A deckhand stops an underwater vehicle with a flush dial on its top. This part holds the dial and what it switches. The datum is the dial's axis at the top face; x runs aft.

- The dial is 43.6 mm across and 12 mm thick. Its 8 mm stem takes a clip just over 26 mm down, which must bear on this part. It turns 90°.
- Under the dial, a 3 mm stop pin stands 3 mm out at 15 mm radius, and a magnet sits opposite it at 14 mm radius. In one end position the magnet must lie over a potted reed switch, 6 x 11 mm.
- An M4 x 9 ball plunger clicks into the dial at 15 mm radius, where two dimples lie 45° and 135° clockwise from the magnet, seen from above.
- An indicator, 6 mm across, shows beside the dial.
- The support's top lies 26 mm down, is open below the stem and has M4 threads at (−23, 22.5) and (30, ±22.5).
- The recess is 60 mm wide and starts at x = −32. A 56 mm round instrument stands at x = 79.
- Hand torque up to 0.5 N m. Fresh water to 100 m; 5 a year.

The reed switch has to feel the magnet through this part, so it must not be magnetic. PVC suits that and the water, and five blocks a year are milled from plate.

The block is 26 mm thick and 58 mm wide, 1 mm clear of the recess on each side. Its aft end is hollowed to a 29 mm radius to fit round the instrument.

The dial turns in a 44 mm pocket, 12 mm deep. An arc slot of 90° in the floor, 3.2 mm wide, takes the stop pin. At 0.5 N m the pin presses the slot's end with 33 N, under 4 MPa.

The reed's bore comes from below and stops 3 mm short of the pocket, so the switch stays close to the magnet but can't be touched. The plunger's M4 thread goes right through, which lets it be set from below. Three countersunk M4 holes keep the top flush.

The model, in build123d:

```python
"""Switch body."""

import math
from build123d import *

UP = (0, 0, 1)
DOWN = (0, 0, -1)
ON_BASE = (Align.CENTER, Align.CENTER, Align.MIN)
PITCH = {2: 0.4, 3: 0.5, 4: 0.7, 5: 0.8, 6: 1, 10: 1.5}
CLEARANCE = {2: 2.4, 3: 3.4, 4: 4.5, 5: 5.5, 6: 6.6, 10: 11}
SINK = {3: 6.8, 4: 9.1, 5: 11.3, 6: 13.5}  # countersinks for ISO 10642
DIAL_X = -318
DIAL_D = 44
DIAL_T = 12
SWITCH_X = (-30, 60)
SWITCH_W = 58
SWITCH_T = 26
LED_AT = (-21, -19)
SWITCH_SCREWS = [(-23, 22.5), (30, 22.5), (30, -22.5)]
STEM_D, STOP_R, MAGNET_R, DIAL_TURN = 8, 15, 14, 90
DETENT_R = 15
DETENT_ANGLE = 315
PLUNGER_D = 4
MODEM_X = -239
MODEM_D = 56


def polar(radius, angle, z=0.0):
    return (radius * math.cos(math.radians(angle)), radius * math.sin(math.radians(angle)), z)


def plain(mouth, along, d, depth, **more):
    return {"at": tuple(mouth), "along": tuple(along), "d": d, "depth": depth, **more}


def clear(mouth, along, size, depth, sunk=False):
    """Clearance hole for a metric screw."""
    return plain(mouth, along, CLEARANCE[size], depth, **({"countersink": SINK[size]} if sunk else {}))


def tapped(mouth, along, size, depth, pitch=None, through=False):
    """Tapped hole; a blind one is drilled three pitches deeper."""
    step = pitch or PITCH[size]
    return plain(mouth, along, round(size - step, 1), depth + (0 if through else 3 * step), tap=size, tap_depth=depth, **({"pitch": pitch} if pitch else {}))


def drill(holes):
    """Cuts a table of holes into the part being built."""
    mouths, depths = [], []
    for hole in holes:
        mouth = Plane(hole["at"], z_dir=hole["along"])
        depths.append(Solid.make_cylinder(hole.get("ream", hole["d"]) / 2, hole["depth"], mouth))
        if "tap" in hole:
            mouths.append(Solid.make_cylinder(hole["tap"] / 2, hole["tap_depth"], mouth))
        if "countersink" in hole:
            mouths.append(Solid.make_cone(hole["countersink"] / 2, hole["d"] / 2, (hole["countersink"] - hole["d"]) / 2, mouth))
    for cutters in filter(None, (depths, mouths)):
        add(cutters, mode=Mode.SUBTRACT)


def disc(d, zs, centre=(0, 0), mode=Mode.ADD):
    with Locations([(*centre, min(zs))]):
        Cylinder(d / 2, abs(zs[1] - zs[0]), align=ON_BASE, mode=mode)


def area(xs, ys, radius=0, mode=Mode.ADD):
    with Locations([(sum(xs) / 2, sum(ys) / 2)]):
        if radius:
            RectangleRounded(abs(xs[1] - xs[0]), abs(ys[1] - ys[0]), radius, mode=mode)
        else:
            Rectangle(abs(xs[1] - xs[0]), abs(ys[1] - ys[0]), mode=mode)


DIAL_FLOOR = -DIAL_T
DETENT_AT = polar(DETENT_R, DETENT_ANGLE)[:2]
SWITCH_POCKET_HOLES = [plain((0, 0, DIAL_FLOOR), DOWN, STEM_D + 0.2, SWITCH_T - DIAL_T), plain((*LED_AT, 0), DOWN, 6.1, SWITCH_T)]
SWITCH_SCREW_HOLES = [clear((*p, 0), DOWN, 4, SWITCH_T, sunk=True) for p in SWITCH_SCREWS]
SWITCH_BACK_HOLES = [plain((0, MAGNET_R, -SWITCH_T), UP, 6.1, 11), tapped((*DETENT_AT, -SWITCH_T), UP, PLUNGER_D, SWITCH_T - DIAL_T, through=True)]
STOP_TRACK = (3.2, 3.5)

with BuildPart() as body:
    with BuildSketch() as plan:
        area(SWITCH_X, (-SWITCH_W / 2, SWITCH_W / 2))
        fillet(plan.vertices().group_by(Axis.X)[0], 5)
        with Locations((MODEM_X - DIAL_X, 0)):
            Circle(MODEM_D / 2 + 1, mode=Mode.SUBTRACT)
    extrude(amount=-SWITCH_T)
    disc(DIAL_D, (DIAL_FLOOR, 0), mode=Mode.SUBTRACT)
    with BuildSketch(Plane.XY.offset(DIAL_FLOOR)):
        SlotArc(Edge.make_circle(STOP_R, start_angle=180, end_angle=180 + DIAL_TURN), STOP_TRACK[0])
    extrude(amount=STOP_TRACK[1], dir=DOWN, mode=Mode.SUBTRACT)
    drill(SWITCH_POCKET_HOLES + SWITCH_SCREW_HOLES + SWITCH_BACK_HOLES)

result = body.part
```
